One of these goes on each end of a stepper motor's stator, 10,000 a year, to keep ten needle-wound coils off the steel at 130 V and up to 130 C. The stack is 63.5 mm long, with ten poles at 36 degrees; their stems are 7 mm wide, and the slots between run from 26.8 to 35.3 mm from the axis. The needle is 2 mm across, and the coil ends build up 4.8 mm high. At the rear, twenty 0.6 mm square pins, 7.5 mm long, stand 35.4 mm out along each pole and 4 mm to either side. They take the wire ends and are soldered into a ring board 1.6 mm thick, 76 mm outside and 43 mm inside, which must go on one way only. On its outer face the board already carries a connector 5 mm wide and 6.5 mm high, over a slot and 27.5 mm from the axis, for which the motor's rear shield has a window. Each end has room to 38.5 mm radius and 12 mm from the steel, but at the front four ribs 3 mm wide, each 9 degrees from the middle of a pole, come within 8.5 mm of it.

The part must line deep slots, guide wire and hold pins, all in one insulating piece. That calls for moulding, in a glass-filled, flame-retardant polyamide.

Ten liners reach 31.5 mm into the slots, so two insulators meet near the middle with 0.5 mm to spare. Their 1.1 mm walls lean by 0.5 degrees for the die. The needle's way is 2.8 mm wide at the plate and still 2.2 mm at the tip.

A 1.2 mm plate covers the steel. An outer collar 5.3 mm high and ten inner guards 4 mm high keep the coil ends in place and out of the bore.

The pins sit 3 mm deep in round 0.76 mm holes, where only their corners bite, so the bosses don't split. Three posts hold the board 8.7 mm above the steel, clear of the coils, and the pins stand 0.7 mm through it for soldering. Unevenly spaced pegs on the posts allow one turn of the board only. Their pattern is symmetrical, so a bare board would also go on upside down; the connector prevents that, as it would strike the guards 3 mm before the board is seated. At the front, posts and pegs stand idle, 11.5 mm tall in all, and pass beside the ribs with 2 mm to spare.

The part in build123d (millimetres):

```python
"""Insulator."""

import math
from build123d import *

DRAFT = 1
SHEET = 0.5  # with its bonding varnish
FINS = 5
FIN_SHEETS = 5
GAP_SHEETS = 17
END_SHEETS = 5  # at each end of the stack
BORE_D = 48
POLES = 10
STEM_W = 7
SHOE_BACK = 26.8  # from the axis to the back of a pole shoe
YOKE = 35.3  # from the axis to the yoke's inner flats
POLE_ANGLES = [360 / POLES * k for k in range(POLES)]
STACK = (["End"] * END_SHEETS + ["Round"] * (GAP_SHEETS - END_SHEETS) + (["Fin"] * FIN_SHEETS + ["Round"] * GAP_SHEETS) * FINS)[:-END_SHEETS] + ["End"] * END_SHEETS
STACK_L = len(STACK) * SHEET  # gauged under the bonding press to +-0.25, with sheets added or left out
LINER = 1.1
LINER_PLAY = 0.03
LINER_DRAFT = 0.5
LINER_L = STACK_L / 2 - 0.25
LINER_MOUTH = 2.8  # between the lips on two neighbouring shoes: the way of the winding needle, 2 across
PLATE = 1.2
COLLAR_H = 5.3
COLLAR_WALL = 1.5
GUARD_W = 14
GUARD_T = 1.3
GUARD_H = 4
POST = (2.4, 4.4, 7.5)  # the ring board's seats: thickness, width, height over the plate
PEG_R = 35.7
PEG_D = 2
PEG_H = 2.8
PEG_ANGLES = [72, 180, 324]  # unevenly spaced, so that the board goes on at one turn only; its connector keeps it from going on upside down
TERMINAL_HOLE = 0.76  # only their corners bite, so that the boss does not split
TERMINAL_BOSS = 2.6
TERMINAL_SUNK = 3
COIL_PAD = (35.4, 4)  # the terminal pins: along a pole, and to each side of it


def polar(r, angle):
    return r * math.cos(math.radians(angle)), r * math.sin(math.radians(angle))


def circle_of(r, angles):
    return [polar(r, a) for a in angles]


def rotated(points, angle):
    c, s = polar(1, angle)
    return [(x * c - y * s, x * s + y * c) for x, y in points]


def drafted(sketch, z, amount, angle):
    """The sketch, lifted to z and extruded; its walls lean in by the angle on the way."""
    way = math.copysign(1, amount)
    with BuildPart(mode=Mode.PRIVATE) as prism:
        extrude(Pos(0, 0, z) * sketch, amount=abs(amount), dir=(0, 0, way))
        draft(prism.faces().filter_by(Plane.XY, reverse=True), Plane((0, 0, z), z_dir=(0, 0, way)), angle)
    return prism.part


def slot_lining(inset, mouth=0):
    """A winding slot along x, made smaller by inset; with a mouth it is open towards the bore."""
    half = 180 / POLES
    back, stem, yoke = SHOE_BACK + inset, STEM_W / 2 + inset, YOKE - inset
    side = rotated([(back, stem), (yoke, stem)], -half)
    if mouth:
        lip = (back - mouth / 2 * math.sin(math.radians(half))) / math.cos(math.radians(half))
        side = [(BORE_D / 2, -mouth / 2), (lip, -mouth / 2)] + side
    else:
        side = [(back / math.cos(math.radians(half)), 0)] + side
    with BuildSketch(mode=Mode.PRIVATE) as sketch:
        Polygon(*side, (yoke / math.cos(math.radians(half)), 0), *[(x, -y) for x, y in side[::-1] if y], align=None)
    return sketch.sketch


def liner_room():
    """The room for the wire inside one slot liner."""
    return drafted(slot_lining(LINER_PLAY + LINER, LINER_MOUTH), PLATE, -PLATE - LINER_L - 1, LINER_DRAFT)


def coil_pads(pole):
    """Where the two terminal pins of a coil come through the ring board."""
    return rotated([(COIL_PAD[0], side * COIL_PAD[1]) for side in (-1, 1)], POLE_ANGLES[pole])


TERMINAL_SPOTS = [xy for pole in range(POLES) for xy in coil_pads(pole)]

collar = YOKE - LINER
with BuildPart() as insulator:
    with BuildSketch():  # end plate, on the stack's face
        RegularPolygon(collar + COLLAR_WALL, POLES, major_radius=False, rotation=180 / POLES)
        RegularPolygon(SHOE_BACK - 0.3, POLES, major_radius=False, rotation=180 / POLES, mode=Mode.SUBTRACT)
    extrude(amount=PLATE)
    with PolarLocations(0, POLES, 180 / POLES):  # slot liners
        add(drafted(slot_lining(LINER_PLAY), 0, -LINER_L, LINER_DRAFT))
        add(liner_room(), mode=Mode.SUBTRACT)
    with BuildSketch(Plane.XY.offset(PLATE)):  # collar round the coil ends
        RegularPolygon(collar + COLLAR_WALL, POLES, major_radius=False, rotation=180 / POLES)
    extrude(amount=COLLAR_H, taper=DRAFT)
    with BuildSketch(Plane.XY.offset(PLATE)):
        RegularPolygon(collar + 0.1, POLES, major_radius=False, rotation=180 / POLES)
    extrude(amount=COLLAR_H, taper=-DRAFT, mode=Mode.SUBTRACT)
    with BuildSketch(Plane.XY.offset(PLATE)):  # guards that keep the coil ends out of the bore
        with PolarLocations(SHOE_BACK - 0.25 + GUARD_T / 2, POLES):
            Rectangle(GUARD_T, GUARD_W)
    extrude(amount=GUARD_H, taper=DRAFT)
    with BuildSketch():  # bosses of the terminal pins
        with Locations(*TERMINAL_SPOTS):
            Circle(TERMINAL_BOSS / 2)
    extrude(amount=PLATE + COLLAR_H, taper=DRAFT)
    with Locations(Plane.XY.offset(PLATE + COLLAR_H)), Locations(*TERMINAL_SPOTS):
        Hole(TERMINAL_HOLE / 2, TERMINAL_SUNK)
    with BuildSketch():  # seats of the ring board
        with Locations(*[Location(polar(PEG_R, angle), angle) for angle in PEG_ANGLES]):
            Rectangle(POST[0], POST[1])
    extrude(amount=PLATE + POST[2], taper=LINER_DRAFT)
    with BuildSketch(Plane.XY.offset(PLATE + POST[2])):  # and its pegs
        with Locations(*circle_of(PEG_R, PEG_ANGLES)):
            Circle(PEG_D / 2)
    extrude(amount=PEG_H, taper=DRAFT)

result = insulator.part
```
